- Users look through this panel at their work and reach in through two arm ports; light also enters from above.
- Datum: centre line, and the foot of the slope, 8 mm above the bench.
- It leans back 14° between side walls 618 mm apart, from the floor to a height of 524 mm, then runs level to the roof's edge, 280 mm behind the foot.
- Port rings: centres 158 mm either side, 246 mm up the slope. Each has an oval spigot 204 mm wide and 230.4 mm high, seven M4 screws and one suction passage at the bottom, all equally spaced on an oval 11 mm outside the spigot. At each suction passage a hose elbow screws into this panel from inside, with an M5 thread 5 mm long.
- A lamp 400 mm long hangs over the level part, 250 mm behind the foot.
- Loads: 1 kPa in a gas fault; hands push with up to 50 N at a port.
- Humid gas at 40 °C; wiped with mild detergent or dilute peroxide.
- 150 a year.

A clear view and a lit workspace call for one transparent sheet without a seam at the brow. I take 10 mm clear acrylic, laser-cut flat and bent hot through 76°. The outer radius is 20 mm, which leaves 10 mm inside, one thickness. Annealing afterwards relieves the stress of cutting and bending, which would otherwise invite crazing under cement and cleaners.

The level part gives about 134 mm of flat skylight under the lamp.

Each port opening is 206 mm wide and 232.4 mm high, 1 mm clear of the spigot all round. Between the two ports 110 mm of sheet remains, and 48 mm beside each.

The screw holes are 4.8 mm for M4, so seven screws find the ring's threads in spite of scatter. These holes and the suction hole are drilled in a jig. The suction hole, drawn plain at 5 mm, is drilled 4.2 mm and tapped M5 for the hose elbow. The lower edge is cut square, and the floor carries the matching bevel.

CAD program (build123d, mm):

```python
"""Front, drawn with its sloping face flat: x from the centre line, y up the slope from its foot, z outward."""

from collections import namedtuple
from math import cos, radians, sin, sqrt, tan
from build123d import *

THICK = 10
THIN = 6
SLOPE, BROW = 14, 20  # lean of the front, and its radius into the top
BASE = 8
TOP = 532
HALF = 315
SKYLIGHT = 280
INNER = HALF - THIN
PORT_X, PORT_S = (-158, 158), 246
SPIGOT_R = 102
EGG = 45
BOLT_R = 113
BOLT_HOLE = 4.8
SIN, COS, TAN = (f(radians(SLOPE)) for f in (sin, cos, tan))
CUT = Mode.SUBTRACT


def front_y(z, n=0):
    return (z - BASE) * TAN - n / COS


def moved(points, by):
    return [(x + by[0], y + by[1]) for x, y in points]


Bend = namedtuple("Bend", "width start corner flange t r angle")
BROW_S, BROW_Y = (TOP - BASE) / COS, front_y(TOP)
FRONT_BEND = Bend((-INNER, INNER), THICK * TAN, BROW_S, SKYLIGHT - BROW_Y, THICK, BROW, 90 - SLOPE)


def holes(d, points=((0, 0),)):
    with Locations(*points):
        Hole(d / 2)


def egg(r, rise=EGG):
    """The oval of the ports: a half circle below, and three tangent arcs above."""
    x, y = (r + rise) / sqrt(2) - rise, (r + rise) / sqrt(2)
    with BuildSketch(mode=Mode.PRIVATE) as s:
        with BuildLine():
            ThreePointArc((-r, 0), (0, -r), (r, 0))
            RadiusArc((r, 0), (x, y), -r - rise)
            ThreePointArc((x, y), (0, r + rise * (2 - sqrt(2))), (-x, y))
            RadiusArc((-x, y), (-r, 0), -r - rise)
        make_face()
    return s.sketch


def bent(b):
    c, s = cos(radians(b.angle)), sin(radians(b.angle))
    outer, inner, tip = (b.corner, 0), (b.corner - b.t * tan(radians(b.angle / 2)), -b.t), (b.corner + b.flange * c, -b.flange * s)
    with BuildPart(mode=Mode.PRIVATE) as p:
        with BuildSketch(Plane.YZ.offset(b.width[0])) as k:
            Polygon((b.start, 0), (b.start, -b.t), inner, (tip[0] - b.t * s, tip[1] - b.t * c), tip, outer, align=None)
            for corner, r in ((outer, b.r), (inner, b.r - b.t)):
                fillet(k.vertices().sort_by_distance((*corner, 0))[0], r)
        extrude(amount=b.width[1] - b.width[0])
    return p.part


BOLT_CIRCLE = egg(BOLT_R).wire()
BOLT_START = BOLT_CIRCLE.param_at_point((0, -BOLT_R, 0))
SUCTION, *RING_SCREWS = [tuple(BOLT_CIRCLE @ ((BOLT_START + k / 8) % 1))[:2] for k in range(8)]

with BuildPart() as p:
    add(bent(FRONT_BEND))
    for x in PORT_X:
        extrude(egg(SPIGOT_R + 1).moved(Pos(x, PORT_S)), THICK, dir=(0, 0, -1), mode=CUT)
        holes(BOLT_HOLE, moved(RING_SCREWS, (x, PORT_S)))
        holes(5, moved([SUCTION], (x, PORT_S)))

result = p.part
```
